A show figure rolls on a floor track of two steel channels, and this part ties their front ends, holds them to the concrete and ends the stroke. From floor and centre line, the channels' lower flanges are 5 mm thick and end 140 mm to each side; rollers run beyond those edges. It needs one M10 floor anchor per side. It also carries a rubber buffer, 25 mm across with an M6 thread, that must meet an 18 mm hexagon axle, centred 38.5 mm up and reaching from 111 to 146 mm left, and a 20 mm square switch block, 30 mm long, centred 40 mm left and 30 mm up. The stalled drive pushes with 600 N. The carriage's tubes pass 52 mm above the floor, and the bolt ends under them 42 mm. Its axle hangers, 105 to 111 mm to each side, reach down to 23.5 mm and stop about 13 mm short of the channels' front ends. Twenty a year, indoors.

The job needs a foot for anchors and an upright face for the buffer, which is what an angle section already is. So it is 40 x 40 x 4 S235 angle, sawn and drilled, with no tooling. At 280 mm long it fits between the flange edges, where it is welded, and leaves the rollers' way clear.

The 40 mm upright leg stays 12 mm under the carriage's tubes and 2 mm under their bolt ends, and backs the full height of the switch block. The buffer's 6.6 mm hole lies 127.5 mm left and 33 mm up. At the axle's own height of 38.5 mm it would break through the edge.

The stalled drive presses about 34 mm above the foot. Spread over some 46 mm of the leg, 600 N gives about 165 MPa, under the 235 MPa yield.

The 12 mm anchor holes sit 100 mm to each side and 19 mm from the upright leg's inner face, which leaves room for a socket. At the end of the stroke the axle hangers come over the edge of the anchors. A hexagon screw's head on its washer ends about 12 mm up, 11 mm under them; a stud could stand in their way.

The part in CadQuery (millimetres):

```python
"""Front angle. x runs back from the channels' front ends, y up from the floor, and z from the centre line to the figure's left. In the names below, Y runs to the figure's right and Z up."""

import cadquery as cq

RAIL_W = 45
TRACK_Y = 185
FLANGE_Y = TRACK_Y - RAIL_W
ANGLE, ANGLE_T = 40, 4
ANCHOR_D, ANCHOR_Y, ANCHOR_X = 12, 100, 23  # for M10 hexagon screws in drop-in floor anchors; no studs, as the carriage passes close over them
STOP_LENGTH = 25
BUFFER_Y = STOP_LENGTH / 2 - FLANGE_Y
BUFFER_Z = 33
CLEARANCE = {3: 3.4, 4: 4.5, 5: 5.5, 6: 6.6, 8: 9, 10: 11}


def angle_bar(length, leg):
    return (
        cq.Workplane("XY")
        .polyline([(0, 0), (leg, 0), (leg, ANGLE_T), (ANGLE_T, ANGLE_T), (ANGLE_T, leg), (0, leg)])
        .close()
        .extrude(length / 2, both=True)
    )


angle = (
    angle_bar(2 * FLANGE_Y, ANGLE)
    .copyWorkplane(cq.Workplane("XZ"))
    .pushPoints([(ANCHOR_X, z) for z in (-ANCHOR_Y, ANCHOR_Y)])
    .hole(ANCHOR_D)
    .copyWorkplane(cq.Workplane("YZ", origin=(ANGLE_T, 0, 0)))
    .pushPoints([(BUFFER_Z, -BUFFER_Y)])
    .hole(CLEARANCE[6])
)

result = angle
```
